- Slows a small motor to a drone's propeller at 6.125:1, and passes the propeller's lift to a bearing.
- Datum (mm): top face of the collar on the 2 mm rotor shaft, height upward.
- Shaft: knurled to 2.1 across from 0 to 6.1, smooth above.
- Pinion: 8 teeth, module 0.4, 20°, profile shift +0.5, tips 4.32 across. Its axis is 11.4 away; its full teeth run from 1.6 to 4.1.
- Bearing at 9.5: its inner ring is 2.9 across. The shield just outside must not be touched.
- Two screw bosses stand 10.3 from the shaft's axis.
- Torque 6.9 mN m at 6,000 rpm, lift 0.59 N, a little grease, some dust.
- 800,000 a year.

Eight pinion teeth times 6.125 gives 49 teeth. A profile shift of −0.5 balances the pinion's +0.5 and keeps the 11.4 mm centres. The tips come to 20.0 mm across, which clears the bosses by 0.3 mm.

Acetal runs well with little grease and moulds to fine teeth. The force on them is 6.9 / 9.8 = 0.7 N. On a 2 mm face that bends a tooth with about 0.7 / (2 × 0.4 × 0.3) = 3 MPa, so strength is no concern. The teeth are thinned by 0.08 mm for backlash.

A rim, six spokes 1.3 mm wide and a slim hub keep the sections thin and the weight down. The bore of 2.04 mm presses on the 2.1 mm knurl until the hub meets the collar. The hub is 9.5 mm long and narrows to 2.9 mm at its top, so it pushes on the bearing's inner ring alone.

CAD program (build123d, mm):

```python
"""Main gear. Six spokes, and a hub that is pressed down to the shaft's collar and carries the lift to the upper bearing's inner ring.

The gear is drawn with z = 0 at the underside of its teeth, 2.1 mm above the collar's top face.
The constants with Z in their names are heights in the whole drone, where that face is at 30.5.
"""

from math import acos, cos, degrees, pi, radians, sin, tan
from build123d import *

DRAFT = 1
ARM_Z1 = 29.4
NECK_Z = 43.5
MODULE = 0.4
WHEEL_TEETH = 49
SHIFT = 0.5
BACKLASH = 0.08
WHEEL_Z = 32.6
WHEEL_W = 2
BEARING_W = 2.5
RACE_R = 1.45
KNURL_R, KNURL_Z1, END_PLAY = 1.05, 36.6, 0.2
WHEEL_BORE_R = KNURL_R - 0.03
UPPER_BEARING_Z = NECK_Z - 1 - BEARING_W
COLLAR_Z1 = ARM_Z1 + END_PLAY + 0.9


class Drafted(BasePartObject):
    """A sketch drawn from z0 to z1, up or down, narrowing by the draft as it goes."""

    def __init__(self, sketch, z0, z1, draft=DRAFT, mode=Mode.ADD):
        with BuildPart() as feature:
            extrude(sketch, amount=abs(z1 - z0), taper=draft)
            if z1 < z0:
                mirror(about=Plane.XY, mode=Mode.REPLACE)
        super().__init__(feature.part.moved(Pos(0, 0, z0)), mode=mode)


class Post(BasePartObject):
    """A round boss or core pin of radius r at z0, narrowing toward z1."""

    def __init__(self, r, z0, z1, draft=DRAFT, mode=Mode.ADD):
        base, length = Plane((0, 0, z0), z_dir=(0, 0, z1 - z0)), abs(z1 - z0)
        solid = Solid.make_cone(r, r - length * tan(radians(draft)), length, base) if draft else Solid.make_cylinder(r, length, base)
        super().__init__(solid, mode=mode)


class Turned(BasePartObject):
    """A profile of (radius, z) points, revolved about z, all round or between two angles."""

    def __init__(self, *points, arc=(0, 360), mode=Mode.ADD):
        with BuildPart() as feature:
            revolve(Rot(0, 0, min(arc)) * (Plane.XZ * poly(*points)), Axis.Z, max(arc) - min(arc))
        super().__init__(feature.part, mode=mode)


def rect(x0, x1, y0, y1, r=0):
    with BuildSketch() as s:
        with Locations(((x0 + x1) / 2, (y0 + y1) / 2)):
            Rectangle(abs(x1 - x0), abs(y1 - y0))
        if r:
            fillet(s.vertices(), r)
    return s.sketch


def poly(*points):
    clockwise = sum(a[0] * b[1] - a[1] * b[0] for a, b in zip(points, points[1:] + points[:1])) < 0
    with BuildSketch() as s:
        Polygon(*(points[::-1] if clockwise else points), align=None)
    return s.sketch


def polar(r, angle):
    return (r * cos(radians(angle)), r * sin(radians(angle)))


def gear_outline(teeth, shift, tip_r, thinned=0.0):
    """Involute teeth of 20 degrees, the first on +x."""
    pitch_r = MODULE * teeth / 2
    base_r, root_r = pitch_r * cos(radians(20)), pitch_r + MODULE * (shift - 1.25)
    involute = lambda r: tan(acos(base_r / r)) - acos(base_r / r)
    thickness = MODULE * (pi / 2 + 2 * shift * tan(radians(20))) - thinned
    half = lambda r: degrees(thickness / (2 * pitch_r) + involute(pitch_r) - involute(max(r, base_r)))
    radii = (root_r, (root_r + tip_r) / 2, tip_r) if root_r > base_r else (base_r, (2 * base_r + tip_r) / 3, tip_r)
    edges = []
    for k in range(teeth):
        a, step = 360 * k / teeth, 360 / teeth
        edges += [Edge.make_three_point_arc(*[polar(r, a + side * half(r)) for r in radii]) for side in (-1, 1)]
        edges.append(Edge.make_line(polar(tip_r, a - half(tip_r)), polar(tip_r, a + half(tip_r))))
        edges.append(Edge.make_three_point_arc(polar(radii[0], a + half(root_r)), polar(root_r - 0.01, a + step / 2), polar(radii[0], a + step - half(root_r))))
    with BuildSketch() as s:
        make_face(edges)
    return s.sketch


tip_r = MODULE * (WHEEL_TEETH / 2 + 1 - SHIFT)
z0, z1 = COLLAR_Z1 - WHEEL_Z, UPPER_BEARING_Z - WHEEL_Z
with BuildPart() as wheel:
    extrude(gear_outline(WHEEL_TEETH, -SHIFT, tip_r, BACKLASH), amount=WHEEL_W, dir=(0, 0, 1))
    Post(tip_r - 2, WHEEL_W, 0, mode=Mode.SUBTRACT)
    with PolarLocations(0, 6):
        Drafted(rect(1.5, tip_r - 1.6, -0.65, 0.65), 0, 1.6)
    Turned((0, z0), (1.95, z0), (2.05, 0), (1.9, z1 - 0.5), (RACE_R, z1), (0, z1))
    Turned((0, z0), (WHEEL_BORE_R, z0), (WHEEL_BORE_R, KNURL_Z1 - WHEEL_Z), (KNURL_R + 0.01, KNURL_Z1 - WHEEL_Z + 0.2), (KNURL_R + 0.03, z1), (0, z1), mode=Mode.SUBTRACT)

result = wheel.part
```
